An outrunner motor on a drone arm needs the rotating top that joins magnet ring, shaft and propeller. Heights are from the arm's axis; the motor shaft's axis is the centre.

1. Magnet ring: 105 mm outside, 101 mm bore, top face at 86. It is bonded on. The air gap to the stator is only 0.6 mm.
2. Shaft: 12 mm, pressed in from above; its 16 mm head rests on the top face.
3. Upper bearing: the inner ring, about 17 mm across, has its top at 82 and must be the only ring touched.
4. Windings reach height 84.5, out to radius 46, and need cooling air.
5. Propeller hub: seats at height 98 on four M4 screws at (±10, ±10).
6. It passes 6 N·m and 170 N of lift, at up to 4,300 rpm.
7. Outdoors, in spray mist. 12,000 a year.

With a 0.6 mm air gap, concentricity rules. The bell is die cast in A380, then its bore, bearing nose and magnet spigot are turned in one chucking, so that all three share an axis.

It is a 3 mm disc with its underside at height 88, which clears the windings by 3.5 mm. A spigot 100.95 mm across and 3 mm deep enters the magnet ring with 0.05 mm of play for the adhesive. In the middle, a 17 mm nose reaches down to height 82 and meets only the bearing's inner ring.

Twelve slanted openings between radius 29 and 45 let air through to the windings. The spokes between them carry the torque.

The hub's four screws sit 14.1 mm from the axis. At 6 N·m each passes about 106 N, so the shaft needs no key. Their bosses rise with the centre to height 98. Powder coating protects the casting, with the fits masked.

The model, in CadQuery:

```python
"""Bell."""

import math
import cadquery as cq

CAST_DRAFT = 2
BEARING = (12, 28, 8)
BEARING_Z = (46, 74)
BELL_D, RING_Z, YOKE_BORE, BELL_TOP, HUB_Z, HUB_SCREW = 105, (57, 86), 101, 91, 98, 10


def on_arm(angle, r):
    return r * math.cos(math.radians(angle)), r * math.sin(math.radians(angle))


def corners(x, y):
    return [(x, y), (-x, y), (-x, -y), (x, -y)]


HUB_SCREWS = corners(HUB_SCREW, HUB_SCREW)

BASE_TOP = BEARING_Z[1] + BEARING[2]
BELL_SPIGOT, BELL_NOSE = (YOKE_BORE - 0.05, 3), 17


def make_bell():
    """The rotor's top: a vented disc with a spigot for the magnet ring."""
    r, rim, (spigot, deep) = BELL_D / 2, RING_Z[1], BELL_SPIGOT
    web = BELL_TOP - 3

    bell = (
        cq.Workplane("XZ")
        .polyline([
            (0, BASE_TOP), (BELL_NOSE / 2, BASE_TOP), (BELL_NOSE / 2 + 0.4, web),
            (spigot / 2 - 3, web), (spigot / 2 - 2.5, rim - deep),
            (spigot / 2, rim - deep), (spigot / 2, rim), (r, rim),
            (r - 0.2, BELL_TOP), (10.4, BELL_TOP), (10, HUB_Z), (0, HUB_Z),
        ])
        .close()
        .revolve(360, (0, 0, 0), (0, 1, 0))
    )

    # Round the web's inner corners and the outer rim
    bell = (
        bell.edges("%CIRCLE")
        .filter(lambda e: abs(e.Center().z - web) < 0.01
                or (abs(e.Center().z - BELL_TOP) < 0.01 and e.radius() < r / 2))
        .fillet(1)
    )
    bell = (
        bell.edges("%CIRCLE")
        .filter(lambda e: abs(e.Center().z - BELL_TOP) < 0.01 and abs(e.radius() - (r - 0.2)) < 0.01)
        .fillet(1.5)
    )

    # Screw bosses around the hub
    bosses = (
        cq.Workplane("XY", origin=(0, 0, BELL_TOP - 1))
        .pushPoints(HUB_SCREWS)
        .circle(9 / 2)
        .extrude(HUB_Z - BELL_TOP + 1, taper=CAST_DRAFT)
    )
    bell = bell.union(bosses)

    # Vents
    points = [on_arm(a, radius) for a, radius in ((-9, 29), (-3, 45), (15, 45), (9, 29))]
    window = cq.Sketch().polygon([*points, points[0]]).vertices().fillet(2.5).reset()
    vent = cq.Workplane("XY", origin=(0, 0, BELL_TOP)).placeSketch(window).extrude(-4, taper=5)
    for i in range(12):
        bell = bell.cut(vent.rotate((0, 0, 0), (0, 0, 1), i * 30))

    # Bearing bore and screw holes
    holes = (
        cq.Workplane("XY", origin=(0, 0, BASE_TOP))
        .circle(BEARING[0] / 2)
        .pushPoints(HUB_SCREWS)
        .circle(4 / 2)
        .extrude(HUB_Z - BASE_TOP)
    )
    return bell.cut(holes)


result = make_bell()
```
